- Joins a microscope's hanging post to a tilting clamp. All distances are from the tilt axis.
- Two steel cheeks grip it, 8 mm apart when clamped. Their noses sweep a radius of 17.0 mm; the slot's floor lies 17 mm away, towards the arm.
- An M8 lever stud runs along the axis and pulls the cheeks together with 2,500 N.
- Between tongue and cheeks go two friction rings, 14 × 21 × 1 mm, centred on the axis. They turn with the tongue. As they wear, the cheeks can close by 0.5 mm before they meet a stop, so each ring must be able to wear 0.25 mm.
- The post is 25 mm across. Its top face lies 25 mm below the axis and has an M12 thread 20 deep.
- The clamp must hold 9.8 N m of tilt.
- At the post's top, the head bends with 7.5 N m. Someone may also push with 100 N, 120 mm further down.
- Wiped with 70% ethanol. Make 1,000 a year.

All of the clamp's hold comes from the two rings, so the steel must stay off the cheeks. The blade is 7.4 mm thick with a recess 0.7 deep in each face. The rings are bonded in and stand 0.3 proud, which fills the 8 mm gap and still keeps the steel 0.05 mm off each cheek after the 0.25 mm of wear. Beyond that the stop takes part of the lever's pull and the hold drops, so the rings must be replaced by then. At a friction of 0.25 they hold 2 × 0.25 × 2,500 N × 8.9 mm = 11 N m.

The top ends 11.5 mm above the axis with a 1 mm chamfer. Its corner then sweeps 16.3 mm; left sharp, it would sweep 17.0 and have no gap to the slot's floor. The full 25 mm round starts 21 mm below the axis, clear of the cheeks' noses.

An M12 stud, 16 long, screws into the post. Its 9.4 mm undercut lets the shoulder seat, and sees at most (7,500 + 12,000) / 81.5 mm³ = 240 MPa, against about 375 for drawn bar.

Round, stud and shoulder are turned in free-cutting steel, then the flats, the recesses and the 8.2 mm hole are milled. Nickel plating protects it.

CAD program (OpenSCAD, mm):

```openscad
// Tongue.

$fn = 96;

EDGE = 0.5;
PITCH = 1.75;  // ISO 261 coarse thread, M12
RELIEF = [9.4, 3.5];  // thread undercut: diameter, width
SLOT_W = 8;
TILT_HOLE = 8.2;
TONGUE_TOP = 11.5;
TONGUE_FLAT = 21;
TONGUE_DROP = 25;
TONGUE_EDGE = 1;
LINING_T = 1;
DIMPLE_D = 21.25;
DIMPLE_DEPTH = 0.7;
TONGUE_T = SLOT_W - 2 * (LINING_T - DIMPLE_DEPTH);
POST_D = 25;
POST_M = 12;
POST_STUD = 16;
eps = 0.01;

// The chamfer at the start of a thread.
lead_in = 0.8 * PITCH;

// A stud with its undercut and chamfer, down from z = 0.
module threaded_end(m, length) {
    d = RELIEF[0];
    w = RELIEF[1];
    rotate_extrude()
        polygon([
            [0, eps],
            [0, -length],
            [m / 2 - lead_in, -length],
            [m / 2, lead_in - length],
            [m / 2, -w],
            [d / 2, -w],
            [d / 2, eps]
        ]);
}

// The tongue's own round, as wide as the post, with its chamfered ends.
module post() {
    r = POST_D / 2;
    rotate_extrude()
        polygon([
            [0, -TONGUE_DROP],
            [r - EDGE, -TONGUE_DROP],
            [r, EDGE - TONGUE_DROP],
            [r, TONGUE_TOP - TONGUE_EDGE],
            [r - TONGUE_EDGE, TONGUE_TOP],
            [0, TONGUE_TOP]
        ]);
}

union() {
    difference() {
        post();

        // flats
        for (side = [1, -1])
            translate([0, side * (TONGUE_T + POST_D) / 2, POST_D - TONGUE_FLAT])
                cube([2 * POST_D, POST_D, 2 * POST_D], center = true);

        // dimples
        for (turn = [90, -90])
            rotate([turn, 0, 0])
                translate([0, 0, TONGUE_T / 2 - DIMPLE_DEPTH])
                    cylinder(d = DIMPLE_D, h = DIMPLE_DEPTH + eps);

        // tilt hole
        rotate([90, 0, 0])
            cylinder(d = TILT_HOLE, h = TONGUE_T + 2 * eps, center = true);
    }

    translate([0, 0, -TONGUE_DROP])
        threaded_end(POST_M, POST_STUD);
}
```
